When a seabed crawler lies 30° over, the 90 kg of arm and turret on top of its two 12 mm pedestal walls push them sideways, and each wall needs a brace against 40 N m at its foot, in either direction. Measured from the wall's inner face and the top of the base plate, the wall's front edge has M6 threads 6 mm out, at heights of 25 and 105 mm, and the base plate has a countersunk hole 54 mm out and 6 mm in front of that edge, for an M6 screw from below that stands 13 mm out of the plate's top. The plate ends 86 mm out and 25 mm in front of the wall's edge; four braces a year work in sea water.

A row of screws under a 12 mm wall has only half its thickness as a lever: 40 N m over 6 mm would ask 6.7 kN of them. A rib at right angles to the wall moves the hold-down 54 mm out, where the same moment asks 0.74 kN, within one M6 screw.

The rib is a flat 12 mm plate of 6061, laser-cut, 135 mm high and reaching 68 mm out. Its upper outer corner is cut off, as little load passes there. Two 6.6 mm holes fix it to the wall's edge, and one M6 thread in its lower edge takes the base screw; 12 mm leaves 3 mm of metal on each side of that thread.

It also reaches 3 mm past the wall's inner face. The wall screws' holes then have 5.7 mm of metal beside them instead of 2.7.

CAD program (build123d, mm):

```python
"""Buttress, drawn lying flat: x runs out from the wall's inner face, y up from the top of the base plate."""

import math
from build123d import *

PITCH = {3: 0.5, 4: 0.7, 5: 0.8, 6: 1, 8: 1.25, 10: 1.5, 12: 1.75, 16: 2}
CLEAR = {3: 3.4, 4: 4.5, 5: 5.5, 6: 6.6, 8: 9, 10: 11, 12: 13.5}  # ISO 273, medium
WALL_T = 12
BUTTRESS_W, BUTTRESS_H, BUTTRESS_SCREWS = 68, 135, (25, 105)
OVERHANG = 3
UP = (0, 0, 1)
SOUTH = (0, -1, 0)
BELOW = (Align.CENTER, Align.CENTER, Align.MAX)


def outline(*points, plane=Plane.XY):
    """A polygon; a third number rounds that corner."""
    with BuildSketch(plane) as sketch:
        with BuildLine():
            Polyline(*[p[:2] for p in points], close=True)
        make_face()
        for x, y, radius in (p for p in points if len(p) > 2):
            fillet(sketch.vertices().sort_by_distance((x, y, 0))[0], radius)
    return sketch.sketch


def drill(spots, out, d, depth):
    """Holes into a face that looks along out."""
    with Locations(*[Plane(spot, z_dir=out) for spot in spots]):
        Cylinder(d / 2, depth, align=BELOW, mode=Mode.SUBTRACT)


def tap(spots, out, m, engaged):
    """Blind threads, with run-out beyond the screw's tip."""
    drill(spots, out, m, math.ceil(engaged + 3.5 * PITCH[m]))


BUTTRESS_FOOT = BUTTRESS_W - 14

with BuildPart() as rib:
    extrude(outline((-OVERHANG, 0), (BUTTRESS_W, 0), (BUTTRESS_W, BUTTRESS_H - 30, 15), (BUTTRESS_W - 30, BUTTRESS_H, 15), (-OVERHANG, BUTTRESS_H)), WALL_T, UP)
    drill([(WALL_T / 2, y, WALL_T) for y in BUTTRESS_SCREWS], UP, CLEAR[6], WALL_T)
    tap([(BUTTRESS_FOOT, 0, WALL_T / 2)], SOUTH, 6, 13)

result = rib.part
```
